This is the inboard half of a drone's folding arm. It carries the rotor's lift to the hub and houses the leads. Distances are from the aircraft's centre, along the arm.

- A split clamp with a 40 mm bore grips it from 100 to 140 mm. An M4 locating screw enters from above at 120.
- A fold socket, bored 40.3 mm, takes it from 300 to a stop at 350. The joint is bonded. Ten 3.2 mm rivets back it up: at 311, 325 and 339 on top and underneath, and at 311 and 339 on each side.
- Inboard of 75 mm the space belongs to plugs.

The rotor pulls up with at most 147 N at 825 mm. A 13 mm conduit and cable plugs 18 mm across the corners must pass through. The fold must stand square to the hub, as it sets the rotor's tilt. Rain reaches the outside. The shop can't make carbon laminate. Quantity: 720 a year.

The worst bending is at the clamp's outer edge: 147 N x 0.685 m = 101 N m. Stock 6061-T6 tube, 40 x 1.5 mm, has a section modulus of 1683 mm³, so it sees 60 MPa. The 37 mm bore passes the conduit and plugs easily, and the tube weighs about 126 g.

It is sawn to 258 mm, which starts it 8 mm inboard of the clamp and ends it on the socket's stop.

All holes are drilled in one jig, because the locating hole at one end and the rivet holes at the other set the fold's angle to the hub. The locating hole is 4.1 mm and lies 28 mm from the inboard end. The ten rivet holes are 3.3 mm, each through one wall, at 219, 233 and 247 mm.

The tube is anodised against weather, with the bonded seat masked so that the adhesive meets bare metal.

CAD program (CadQuery, mm):

```python
"""Inner tube. It lies along x from its inboard end, which is 92 mm from the aircraft's centre; z is up."""

import cadquery as cq

CLAMP_R = 120
TUBE_D = 40
TUBE_WALL = 1.5
TUBE_BORE = TUBE_D - 2 * TUBE_WALL
TUBE_START, FOLD_R = 92, 390
INNER_L = 90
INNER_SEAT = 50
RIVET_HOLE = 3.3
RIVET_ROWS = (-79, -65, -51)
RIVETS = [(x, turn) for turn in (0, 180) for x in RIVET_ROWS] + [(x, turn) for turn in (90, 270) for x in RIVET_ROWS[::2]]  # along the arm, and round it from the top
INNER_TUBE_L = FOLD_R - INNER_L + INNER_SEAT - TUBE_START
CLOCK_HOLE = 4.1


def rod(d, start, length):
    return cq.Workplane("XY", origin=start).circle(d / 2).extrude(length)


INNER_TUBE_HOLES = [(CLAMP_R - TUBE_START, 0, CLOCK_HOLE)] + [(FOLD_R + x - TUBE_START, turn, RIVET_HOLE) for x, turn in RIVETS]
length = INNER_TUBE_L
holes = INNER_TUBE_HOLES

tube = cq.Workplane("YZ").circle(TUBE_D / 2).circle(TUBE_BORE / 2).extrude(length)
for x, turn, d in holes:
    tube = tube.cut(rod(d, (x, 0, 0), TUBE_D).rotate((0, 0, 0), (1, 0, 0), turn))

result = tube
```
